One arm of our robot pulls an oven door with a sheet-metal hook. The part wanted here holds that hook on the tool flange.

The flange follows ISO 9409-1-31.5-4-M5: 40 mm across, with a 20 H7 recess 4 mm deep and four M5 threads, 7.4 mm deep, on a 31.5 mm circle at 45° to the vertical. The hook is a 10 mm wide strip. It is held by two M3 screws on the vertical, 4 mm above and below the axis, which enter 5 mm. Its mounting face lies 29 mm ahead of the flange.

The door pulls with 20 N along the axis, 58 mm below it. Sixty a year; the tool should be light, since it counts as payload.

Twenty newtons at 58 mm is only 1.2 N m, so weight and access to the screws shape this part. It is turned from one piece of 6061.

A spigot, 3 mm long and 0.03 mm under 20 mm, centres it in the flange's recess and stays 1 mm off the bottom, so the foot seats on the face. The foot is 4 mm thick, and M5 x 10 screws enter the flange by 6 mm. It is 42 mm across, because the heads reach out to a 40 mm circle.

From there a 16 mm stem runs to 29 mm. The load bends it with about 3 MPa. The slim stem is there for the key: it leaves 3.5 mm beside each M5 head.

The end face has two M3 threads 7.5 mm deep, on an 8 mm circle in line with the hook's strip.

The part in FreeCAD (millimetres):

```python
"""Hook hub. Its z runs along the tool's axis, from the flange's face toward the hook; the brief's vertical is y."""

import math
import FreeCAD as App
import Part
from FreeCAD import Vector

CLEAR = {2.5: 2.9, 3: 3.4, 4: 4.5, 5: 5.5, 6: 6.6, 8: 9, 10: 11}
PITCH = {2: 0.4, 2.5: 0.45, 3: 0.5, 4: 0.7, 5: 0.8, 6: 1, 8: 1.25}
TAP_DRILL = {2.5: 2.05, 3: 2.5, 4: 3.3, 5: 4.2, 6: 5, 8: 6.8}
LEAD_IN = 0.4  # chamfer on pilots and seats
FIT = 0.03  # play of a pilot, off the shaft
TOOL_D = 40
TOOL_PCD = 31.5
TOOL_RECESS = 20
TOOL_ANGLES = (45, 135, 225, 315)
HUB_FOOT, HUB_SPIGOT = 4, 3
HOOK_HUB = (29, 16, 8, 2)


def polar(r, angle, z=0):
    return Vector(r * math.cos(math.radians(angle)), r * math.sin(math.radians(angle)), z)


def spread(n, first=0):
    return [first + 360 * k / n for k in range(n)]


def broken(corners):
    """An outline (r, z) in which a corner (r, z, c) is chamfered by c."""
    out = []
    for k, (r, z, *c) in enumerate(corners):
        for other in (corners[k - 1], corners[(k + 1) % len(corners)]) if c else ():
            run = math.dist(other[:2], (r, z))
            out.append((r + (other[0] - r) * c[0] / run, z + (other[1] - z) * c[0] / run))
        out += [] if c else [(r, z)]
    return out


def half_section(corners):
    """The face that is revolved about z."""
    points = [Vector(r, 0, z) for r, z in broken(corners)]
    return Part.Face(Part.makePolygon(points + points[:1]))


def hub_outline(size):
    (length, d, *_), c, spigot = size, LEAD_IN, (TOOL_RECESS - FIT) / 2
    return [(0, -HUB_SPIGOT), (spigot, -HUB_SPIGOT, c), (spigot, 0), (TOOL_D / 2 + 1, 0, c), (TOOL_D / 2 + 1, HUB_FOOT, c), (d / 2, HUB_FOOT), (d / 2, length, c), (0, length)]


def hub_holes(size):
    length, _, pcd, n = size
    holes = [Part.makeCylinder(CLEAR[5] / 2, HUB_FOOT, polar(TOOL_PCD / 2, a)) for a in TOOL_ANGLES]
    d, depth = 3, 7.5
    drilled = depth + 3 * PITCH[d]  # a blind hole is drilled deeper than it is tapped
    for a in spread(n, 90):
        holes.append(Part.makeCylinder(d / 2, depth, polar(pcd / 2, a, length - depth)))
        holes.append(Part.makeCylinder(TAP_DRILL[d] / 2, drilled, polar(pcd / 2, a, length - drilled)))
    return holes


size = HOOK_HUB

hub = half_section(hub_outline(size)).revolve(Vector(0, 0, 0), Vector(0, 0, 1), 360)
hub = hub.cut(hub_holes(size))

result = hub
Part.show(result)
```
